What closes the back of our 80 mm chuck also has to keep its scroll from dropping out of place. Measure from the chuck's back face.

The chuck's hub ends at 7 mm. It is 29.94 mm thick with a 16 mm bore that must stay open, and has three M3 threads on a 24 mm circle. The pocket round it is 54.5 mm wide. A mounting spigot fills the first 3 mm.

The scroll's flat underside is at 29 mm, from 30 to 39 mm across, and must turn freely. Three pinions lie radially at 20.5 mm, midway between the M3 threads, and are in place before this part goes in. Their 5.94 mm pilots run into the hub, and their thicker noses begin 18.5 mm from the axis.

Only the scroll's weight and stray pushes bear on it, since the pinions press the scroll away. It should keep grease in and dust out. 1,500 a year.

The loads are light, so this is aluminium, with disc and sleeve turned from bar in one piece.

The disc is 54.2 mm wide and 3 mm thick, and fills the pocket with 0.15 mm all round. It lies from 4 to 7 mm, 1 mm clear of the spigot. Three countersunk M3 screws hold it to the hub without standing proud.

The sleeve, 30 mm inside and 35 mm outside, slides over the hub and reaches to 28.9 mm. That leaves 0.1 mm below the scroll, so it stays in mesh and still turns. At 17.5 mm radius the sleeve is 1 mm short of the pinions' noses.

The pinions' pilots cross the sleeve's path. Three notches, 7 mm wide and open at the top, let it straddle them as it slides in. They start at 17 mm, so the sleeve is a closed ring below and three fingers above.

CAD program (CadQuery, mm):

```python
"""Chuck cover. At its height in the body; the sleeve keeps the scroll up and straddles the pinions' pilots."""

import cadquery as cq

THREADS = {3: (0.5, 2.5, 3.4), 4: (0.7, 3.3, 4.5), 5: (0.8, 4.2, 5.5), 6: (1, 5, 6.6), 8: (1.25, 6.8, 9)}  # pitch, tap drill, clearance hole
CHUCK_BORE = 16
HUB_D = 30
HUB_END = 7
PINION_Z = 20.5
PINION_ANGLE = 60
COVER_T = 3
COVER_CIRCLE = 24
SLEEVE_D = 35
NOTCH_W = 7
SCROLL_D = 54.2
SCROLL_LAND = 29

SLEEVE_END = SCROLL_LAND - 0.1
SINK_D = 6.8  # for ISO 10642 M3

sleeve = (
    cq.Workplane("XY", origin=(0, 0, HUB_END))
    .circle(SLEEVE_D / 2)
    .circle(HUB_D / 2)
    .extrude(SLEEVE_END - HUB_END)
)
notches = (
    cq.Workplane("XY", origin=(0, 0, PINION_Z - NOTCH_W / 2))
    .polarArray(SLEEVE_D / 2, PINION_ANGLE, 360, 3)
    .rect(SLEEVE_D / 2, NOTCH_W)
    .extrude(SLEEVE_END)
)

cover = (
    cq.Workplane("XY", origin=(0, 0, HUB_END - COVER_T))
    .circle(SCROLL_D / 2)
    .circle(CHUCK_BORE / 2)
    .extrude(COVER_T)
    .union(sleeve)
    .cut(notches)
    .faces("<Z")
    .workplane(origin=(0, 0, 0))
    .polarArray(COVER_CIRCLE / 2, 0, 360, 3)
    .cskHole(THREADS[3][2], SINK_D, 90, depth=COVER_T)
)

result = cover
```
